- A cushion between a small electric motor and the floor of its holder, in a drone that lands hard and falls from 1.5 m.
- Motor: 3.5 g, can 7.0 mm across. It stands on a rim 0.5 mm wide at its edge; inside the rim, set back 0.4 mm, is the brush cap, which must not carry load.
- Holder: round well, 6.9 mm across at the bottom, with 1.7 mm of height between its floor and the motor's rim. The floor has a 1.9 mm hole in the middle, through which a tool pushes the motor out.
- Two leads, 0.6 mm each, come out of the brush cap side by side and leave to one side into a duct.
- Goes in by hand, without glue.
- 200,000 a year.

The rim may carry load and the brush cap may not, which makes this a ring with a floor: a shallow cup, 6.9 mm across and 1.7 mm high, filling the space under the motor. Silicone is soft and springs back after long pressure; it is compression moulded in a simple two-part mould.

The cup's hollow is 4.6 mm wide, so its wall is 1.15 mm thick. Only the outer 0.45 mm of that lies under the motor's rim; the other 0.7 mm reaches under the brush cap. Under a flat top the cap would be only 0.4 mm clear of it at rest; a hard landing can drive the rim deeper than that into the silicone, and then the cap would carry load. The top of the wall therefore has a step 6.0 mm across and 0.5 mm deep. That gives the cap 0.9 mm, as much as the leads leave it.

The 0.6 mm sole closes the push-out hole, but it is too soft to spread the tool's push: it bulges into the hollow and presses on the leads and the brush cap. A motor that has been pushed out is therefore replaced, never put back. Above the sole remain 1.1 mm for the 0.6 mm leads to turn sideways.

They leave through a gap of 2.2 mm in the wall, where the pair needs about 1.3 mm. There they pass under the motor's steel rim. Over the sole they would have only 0.5 mm to spare, and a landing that uses up the cap's 0.9 mm would pinch them against it. The gap therefore goes down through the sole under the wall too, which leaves them 1.1 mm. A 0.3 mm chamfer on the lower edge helps the cup into the well. How much of a fall it softens, and whether 0.9 mm then keeps the brush cap clear, is for a drop test to show.

The model, in OpenSCAD:

```openscad
// Bumper. A shallow cup under the motor's rim, open toward the duct for the leads.

$fn = 96;

CAN_L = 20;
CAN_TOP = 22.5;
BUMPER_D = 6.9;
BUMPER_BORE = 4.6;
BUMPER_SOLE = 0.6;
BUMPER_GAP = 2.2;
STEP_D = 6;  // keeps the wall clear of the brush cap inside the motor's rim
STEP_DEEP = 0.5;
SOLE = 0.8;
CHAMFER = 0.3;
eps = 0.01;

height = CAN_TOP - CAN_L - SOLE;

module body() {
    r = BUMPER_D / 2;
    rotate_extrude()
        polygon([[0, 0], [r - CHAMFER, 0], [r, CHAMFER], [r, height], [0, height]]);
}

// A slot that runs from x = 0 toward -x
module gap() {
    translate([-BUMPER_D, -BUMPER_GAP / 2, 0])
        cube([BUMPER_D, BUMPER_GAP, height + 2 * eps]);
}

difference() {
    body();

    translate([0, 0, BUMPER_SOLE]) {
        cylinder(d = BUMPER_BORE, h = height);
        gap();
    }

    translate([0, 0, height - STEP_DEEP])
        cylinder(d = STEP_D, h = height);

    // under the wall the gap goes through the sole too
    translate([-BUMPER_BORE / 2, 0, -eps])
        gap();
}
```
